The lower cover of a crop-spraying drone's hub keeps spray and hose water off the electronics. Datum: centre of the lower plate's underside, z up. Outline O has corners (±84, ±192), (±138, ±174), (±168, ±144), rounded 24 mm.
- Lower plate: z 0 to 2, 15.5 mm inside O, with M3 threads at (±50, ±160).
- Upper plate: z 58 to 60, 3 mm inside O.
- Canopy lip: hangs from z 62 to 55, its inner face at least 1.2 mm outside O.
- Four 30 mm tubes leave at z 36, at 45° to the axes. Each wears a foam ring 37 mm across, from 211 to 221 mm out.
- Leg sockets and connectors pass down through the floor, within 140 mm of the centre in x and 95 mm in y.
- Under the lower plate, M4 screw heads 7.6 mm across stand 2.2 mm proud at (±108, ±135) and (±135, ±108), and 3 mm drains open at (±30, ±130).
- Carries no load; sun, fertiliser and spray.
- 100 a year.

The cover only has to shed water, stand sunlight and clear two plates. I form it from ASA sheet, which weathers well, with a 2 mm wall. At 100 a year a forming mould pays and an injection mould does not.

The walls lean 9° so that the shell leaves its mould, and the top edge follows O, inside the canopy's lip. A leaning wall would meet the foam rings askew. So the shell stands out in a rim round each tube, where the face leans only 3°. The 36 mm hole there squeezes the 37 mm ring and leaves 3 mm round the tube.

The floor is mostly a routed window, 284 mm square with 36 mm corners. It lets the sockets, connectors and screw heads through, keeps the drains open and leaves a ledge under the plate's edge. Four 3.4 mm holes in that ledge take the M3 screws.

The model, in build123d:

```python
"""Hub shell."""

from functools import cache
from math import cos, radians, sin, tan
from build123d import *

ARM_Z = 540  # the plane of all tube axes
CORNERS = (45, 135, 225, 315)  # headings of the four stubs, the tubes that leave the hub
FORK_R = 408  # the holes for the stubs are cut from the centre out to here, well past the wall
CLEAR = {3: 3.4, 4: 4.5, 5: 5.5}
HUB_OUTLINE = ((84, 192), (138, 174), (168, 144))  # one quarter, at the shell's rim
HUB_CORNER_R = 24
LOWER_Z = 504
SKIN = 2  # wall of canopy and shell
SHELL_H, SHELL_DRAFT, SHELL_EDGE_R = 62, 9, 5
SHELL_WINDOW, SHELL_WINDOW_R = 284, 36
SHELL_SCREWS = [(x, y) for x in (-50, 50) for y in (-160, 160)]
BOOT_T = 10
BOOT_R = 211
BOOT_HOLE = 36
RIM_D, RIM_EDGE, RIM_DRAFT, RIM_FLARE, RIM_FLANK, RIM_RUN = 48, 1, 3, 6, 24, 36  # the shell stands out round each stub


def polar(r, angle):
    return r * cos(radians(angle)), r * sin(radians(angle))


def mirrored(quarter):
    """A whole outline from its first quarter, which runs from the y axis to the x axis."""
    half = [*quarter, *((x, -y) for x, y in reversed(quarter))]
    return [*half, *((-x, y) for x, y in reversed(half))][::-1]


def hub_outline(inset):
    with BuildSketch() as s:
        Polygon(*mirrored(HUB_OUTLINE), align=None)
        fillet(s.vertices(), HUB_CORNER_R)
        if inset:
            offset(amount=-inset)
    return s.sketch


def stub_rims(skin, top):
    """U-shaped pads with sloping flanks that run from below each stub up to the shell's edge."""
    r = RIM_D / 2 + RIM_RUN * tan(radians(RIM_FLANK)) - (SKIN - skin) / cos(radians(RIM_FLANK))
    (x, y), flare = polar(r, -RIM_FLARE), SHELL_H * tan(radians(RIM_FLARE))
    with BuildPart() as p:
        loft([Pos(0, 0, z) * hub_outline(SKIN - skin + RIM_EDGE + (SHELL_H - SKIN - z) * tan(radians(RIM_DRAFT))) for z in (0, top)], ruled=True)
        with BuildSketch(Rot(0, 0, CORNERS[0]) * Pos(BOOT_R + BOOT_T - RIM_RUN, 0, ARM_Z - LOWER_Z) * Plane.YZ.location):
            with BuildLine():
                ThreePointArc((-x, y), (0, -r), (x, y))
                Polyline((x, y), (x + flare, y + SHELL_H), (-x - flare, y + SHELL_H), (-x, y))
            make_face()
        extrude(amount=RIM_RUN + SKIN, taper=RIM_FLANK, mode=Mode.INTERSECT)
        mirror(about=Plane.XZ)
        mirror(about=Plane.YZ)
    return p.part


def shell_form(skin, rise=0):
    """The hub shell as a solid: skin 0 is its inside, SKIN its outside. z = 0 is the inner floor."""
    slope = tan(radians(SHELL_DRAFT))
    top = SHELL_H - SKIN
    with BuildPart() as p:
        loft([Pos(0, 0, z) * hub_outline(SKIN - skin + (top - z) * slope) for z in (-skin, top + rise)], ruled=True)
        fillet(p.faces().sort_by(Axis.Z)[0].edges(), SHELL_EDGE_R - SKIN + skin)
        add(stub_rims(skin, top + rise))
    return p.part


@cache
def make_hub_shell():
    with BuildPart() as p:
        add(shell_form(SKIN))
        add(shell_form(0, rise=2), mode=Mode.SUBTRACT)
        with BuildSketch():
            RectangleRounded(SHELL_WINDOW, SHELL_WINDOW, SHELL_WINDOW_R)
            with Locations(SHELL_SCREWS):
                Circle(CLEAR[3] / 2)
        extrude(amount=-SKIN, mode=Mode.SUBTRACT)
        for heading in CORNERS:
            with BuildSketch(Plane((0, 0, ARM_Z - LOWER_Z), z_dir=(*polar(1, heading), 0))):
                Circle(BOOT_HOLE / 2)
            extrude(amount=FORK_R, mode=Mode.SUBTRACT)
    return p.part


result = make_hub_shell()
```
